- Connects an upright steel tube, which holds half of a robot's head, to the sheet-metal stand below it.
- Tube: 20 mm outside, 1.5 wall, welded in square to the stand's top.
- Stand: a flat top 60 wide, with four M6 threads on a 42 mm square round the tube's axis. The M6 bolts are 12 long.
- Leads come up through the stand into the tube. Their grommet is 16 across and rises 1.5 above the stand's top.
- Bending moment from the tube: 8.8 N m, from any side.
- The joint is undone for repair, and must not rock.
- 800 a year.

This is a flat flange, laser cut from S235 steel, the same weldable grade as its neighbours, and powder coated after welding.

It is 60 x 60 mm, the width of the stand, with 5 mm corners. The centre hole is 20.3 mm: the tube slips in, and the 16 mm grommet rises freely into the hole and the tube's 17 mm bore. The 0.3 mm of play over 5 mm of depth would let the tube lean by over 3 degrees, so a jig holds it square for welding.

Thickness is 5 mm. The moment pulls on two bolts with 8.8 N m/0.042 m = 210 N together. About 11 mm from the tube's side, that bends a 60 mm wide section to 9 MPa. Strength would allow less, but stiffness falls with the cube of thickness: 2 mm would flex over 15 times as much, and the head would rock. The 5 mm also takes a weld without warping much, and leaves 7 mm of bolt for the threads.

The four holes are 6.6 mm, normal clearance for M6, so the welded frame can settle before it is tightened.

The model, in build123d:

```python
"""Core foot."""

from build123d import *

SIDES = (-1, 1)
CLEAR = {2: 2.4, 2.5: 2.9, 3: 3.4, 4: 4.5, 5: 5.5, 6: 6.6}  # ISO 273 holes for screws
FOOT_SIZE = 60
FOOT_T = 5
FOOT_PITCH = 42
CORE_D = 20


def square_of(pitch, x=0, y=0):
    return [(x + a * pitch / 2, y + b * pitch / 2) for a in SIDES for b in SIDES]


with BuildPart() as foot:
    with BuildSketch():
        RectangleRounded(FOOT_SIZE, FOOT_SIZE, 5)
        Circle(CORE_D / 2 + 0.15, mode=Mode.SUBTRACT)
        with Locations(*square_of(FOOT_PITCH)):
            Circle(CLEAR[6] / 2, mode=Mode.SUBTRACT)
    extrude(amount=FOOT_T)

result = foot.part
```
